Needed: the clamping piece in the height lock of a clothes rail. It lies round a sliding tube and is squeezed onto it when a nut is tightened by hand. Heights are from the piece's lower end.

1. Tube: polished stainless steel, 22 mm, sawn end entering from above.
2. Seat: a PP cone at 7 degrees to the axis, 23.4 mm across at height 0 and 25.5 mm at 8.5 mm, where it ends.
3. Nut: a flat shoulder at 15.5 mm presses down with 200 N. Below it is a groove 27.8 mm across, then a bead 26.6 mm across with its upper edge at 12 mm, from which a 45 degree slope leads out to the groove. Turned back by one turn (3 mm), the nut must lift the piece out of the cone by this bead.
4. It must hold 100 N pushing the tube down, and keep holding as the PP relaxes.
5. 200,000 a year, used indoors.

If the tube drags this wedge down harder than the seat resists, the load tightens the lock by itself. With friction of 0.3 on the seat, that needs more than tan(7° + 16.7°) = 0.44 on the tube. A hard plastic at 0.3 would fall short. Polyurethane of Shore 95 A should reach 0.5, to be confirmed on samples, and it moulds well in quantity.

The piece is 15.5 mm high, with a single cone over its lower 11 mm and a 21.9 mm bore at its waist. A slit about 4 mm wide lets it close, and is wide enough to stay open when clamped.

At the top a lip 27.6 mm across snaps behind the nut's bead, with 1 mm of float so that the wedge can sink as the plastics creep. The bore flares at the upper end to take in the tube's sawn edge. The slit's sides are drafted, so that the piece leaves the mould cleanly.

CAD program (CadQuery, mm):

```python
"""Collet. A slit polyurethane wedge, its cone drawn free. It grips the tube (friction 0.5 or more) better than it grips its shallow seat (0.3),
so the rail's load draws it tighter, and it holds on when the nut relaxes."""

from math import radians, tan
import cadquery as cq

SLIDE = 0.3
DRAFT, CORE_DRAFT = 1, 0.6
LEAD_IN = 0.6
INNER_D = 22
CONE = 7
CONE_L = 11
COLLET_H, COLLET_TIP, COLLET_GAP = 15.5, 0.7, 4
COLLET_GIVE = 0.1  # a side, with the nut tight
LIP_H = 2
LIP = 0.5


def lean(length, angle=DRAFT):
    return length * tan(radians(angle))


def cone_r(z):
    """The radius of the collar's cone at z above the collet's tip."""
    return INNER_D / 2 + COLLET_TIP + lean(z, CONE)


bore, body, under = (INNER_D - COLLET_GIVE) / 2, cone_r(CONE_L) + COLLET_GIVE, COLLET_H - LIP_H
lip = body + SLIDE / 2 + LIP
collet = (
    cq.Workplane("XZ")
    .polyline([
        (bore + lean(CONE_L / 2, CORE_DRAFT), 0),
        (cone_r(0) + COLLET_GIVE, 0),
        (body, CONE_L),
        (body, under),
        (lip, under),
        (lip - lean(LIP_H, CONE), COLLET_H),
        (bore + LEAD_IN, COLLET_H),
        (bore + lean(under - CONE_L / 2, CORE_DRAFT), under),
        (bore, CONE_L / 2),
    ])
    .close()
    .revolve(360, (0, 0, 0), (0, 1, 0))
)

# The slit is narrowest under the lip and widens with the draft both ways.
narrow = COLLET_GAP / 2
wide = narrow + lean(COLLET_H)
slit = (
    cq.Workplane("YZ")
    .polyline([
        (-wide, under - COLLET_H),
        (wide, under - COLLET_H),
        (narrow, under),
        (wide, under + COLLET_H),
        (-wide, under + COLLET_H),
        (-narrow, under),
    ])
    .close()
    .extrude(INNER_D)
)

result = collet.cut(slit)
```
